This is a side plate of the carriage that runs up and down a drilling mast.

- Datum: the back of the carriage's front plate, and that plate's lower edge. The front plate is 747 mm high.
- Two sliding shoes sit on the cheek's outer face, centred 107 behind the datum, at 82 and 452 up. Each pushes forward or back with 45 kN.
- A round stud of 50 mm takes each shoe's load. Two M12 screws, 52 ahead of and behind it, only hold the shoe on; they reach 14 into the cheek.
- Between the cheeks lie a thrust plate at 172 to 197 up, which brings in the feed cylinder's 190 kN, and a steady plate at 530 to 542.
- Cross ties of the mast pass 195 behind the datum.
- 80 a year.

The cheek ties shoes, thrust plate and front plate together, so it is one flat plate on edge, 185 mm deep. That clears the mast's ties by 10.

I use 15 mm S355. It gives the M12 screws their full 14 mm of thread, and a shoe's 45 kN bears on the stud's hole with 45,000 / (50 × 15) = 60 MPa. The holes are 50.4 mm, so the studs drop in and are welded.

The full depth runs from the lower edge to 562 up, just past the steady plate. Above that nothing bears on the cheek, and it tapers to 25 mm at the front plate's upper edge, where it only stiffens that plate.

A 90 mm hole lies between the shoes. Outline and large holes are cut by laser; the four screw holes are then drilled and tapped.

The part in CadQuery (millimetres):

```python
"""Carriage cheek.

x runs up the mast and y forward: the front plate's lower edge lies at x = -242, its back at y = 397.
"""

import cadquery as cq

MAST_FACE = 395
LIP = (50, 20)
RAIL_T = (190, 205)
WEB_W = MAST_FACE - LIP[1] - RAIL_T[1]
SHOE_T = RAIL_T[1] + WEB_W / 2
FACE_T, CARRIAGE_S, CHEEK_X, CHEEK_T = (397, 409), (-242, 505), (118, 133), 212
SHOE_SS = (-160, 210)
HAMMER_TOP = 320

SHOE_SCREWS = [(0, -52), (0, 52)]
SHOE_STUD_D = 50

result = (
    cq.Workplane("XY")
    .polyline([
        (CARRIAGE_S[0], FACE_T[0]),
        (CARRIAGE_S[0], CHEEK_T),
        (HAMMER_TOP, CHEEK_T),
        (CARRIAGE_S[1], FACE_T[0] - 25),
        (CARRIAGE_S[1], FACE_T[0]),
    ])
    .close()
    .extrude(CHEEK_X[1] - CHEEK_X[0])
    .faces(">Z")
    .workplane(origin=(0, 0, 0))
    .pushPoints([(s, SHOE_T) for s in SHOE_SS])
    .hole(SHOE_STUD_D + 0.4)
    .pushPoints([(s + u, SHOE_T + v) for s in SHOE_SS for u, v in SHOE_SCREWS])
    .hole(12)
    .pushPoints([(45, SHOE_T)])
    .hole(90)
)
```
